- The inner member of a two-stage wooden slide; it carries a table leg in and out.
- Datum: the leg's inner face, on the slide's axis.
- It runs in a beech sleeve, 380 mm long, with a bore 24.8 mm wide and 67.6 mm high. The table's rear leg is 382 mm away.
- A 12 mm peg crosses the bore, 191 mm from the datum when parked. It must stop the rail after 165 mm of outward travel. Parked, the leg stops against the sleeve, not the peg.
- The leg is 40 mm deep, with a slot 18 mm wide right through it, from 33.5 mm below the axis to its head, 25 mm above.
- Two 8 mm pegs cross the slot: 13 mm from the datum, 19.5 mm below the axis; and 26 mm from it, 10.5 mm above.
- A 4 mm wood screw enters 18 mm from above, 15 mm from the datum.
- Load: 100 N at the foot, 641 mm below.
- Damp seasons; 100 a year.

Running in beech, the rail is beech too, so both swell together and the play lasts. It measures 24 × 67 mm, which leaves 0.8 mm sideways and 0.6 mm up and down. At 380 mm it is as long as the sleeve, so 215 mm stays inside when it is out.

The foot's knock brings 100 × 641 = 64 N·m to the leg joint. There the rail narrows to a tenon 17.8 mm thick, 58.5 mm high and 40 mm long, which sees about 6 MPa at its shoulder. It is bored for both pegs, with a 2.8 mm pilot, 19 mm deep, for the screw.

The stop slot is 14 mm high and 179 mm long: the travel plus its own height. Parked, it leaves 2 mm beside the peg, so the leg reaches the sleeve first. At full travel its far end meets the peg, with 18 mm of wood behind.

The rail is planed, routed and bored. Its long edges are rounded to 2 mm, and it is waxed rather than painted, since paint would drag.

CAD program (CadQuery, mm):

```python
"""Draw rail."""

import cadquery as cq

HEIGHT = 720
BOARD = 20
EASE = 2
UNDER = HEIGHT - BOARD
HARD_PILOT = 2.8
BUTTON_SCREW = 30
DOWEL_D = 8
STOP_D = 12
DRAW_LEG = 40
FRAME_X = DRAW_LEG + BOARD / 2
FIT, GLUE_ROOM = 0.2, 1
STAGE, RAIL_L, RAIL_Z = 165, 380, 641
RAIL_W = 24
RAIL_H = 67
STOP_X = FRAME_X + BOARD / 2 + STOP_D / 2 + STAGE
SLOT_W = STOP_D + 2
SLOT_L = STAGE + SLOT_W
SLOT_X = STOP_X + STAGE + (STOP_D - SLOT_L) / 2
BEARER_W = 30
LAP = 8
SEAT = 22  # free height between the tabletop and the piece screwed onto the leg's head
DRAW_LEG_H = UNDER - SEAT - BOARD + LAP
BRIDLE_W, BRIDLE_Z = 18, RAIL_Z - RAIL_H / 2
BRIDLE_H = DRAW_LEG_H - BRIDLE_Z
RAIL_PEGS = ((13, 14), (26, 44))  # from the tenon's shoulder, and above its lower edge
BEARER_PILOT = BUTTON_SCREW - BOARD + LAP + GLUE_ROOM

tenon = cq.Workplane("XY", origin=(-DRAW_LEG / 2, 0, -RAIL_H / 2)).box(
    DRAW_LEG, BRIDLE_W - FIT, BRIDLE_H, centered=(True, True, False)
)
pegs = (
    cq.Workplane("XZ")
    .pushPoints([(-x, z - RAIL_H / 2) for x, z in RAIL_PEGS])
    .circle(DOWEL_D / 2)
    .extrude(RAIL_W, both=True)
)
pilot = (
    cq.Workplane("XY", origin=(-BEARER_W / 2, 0, DRAW_LEG_H - RAIL_Z))
    .circle(HARD_PILOT / 2)
    .extrude(-BEARER_PILOT)
)
slot = (
    cq.Workplane("XZ")
    .center(SLOT_X - DRAW_LEG, 0)
    .slot2D(SLOT_L, SLOT_W)
    .extrude(RAIL_W, both=True)
)

rail = (
    cq.Workplane("YZ")
    .rect(RAIL_W, RAIL_H)
    .extrude(RAIL_L)
    .edges("|X")
    .fillet(EASE)
    .union(tenon)
    .cut(pegs)
    .cut(pilot)
    .cut(slot)
)

result = rail
```
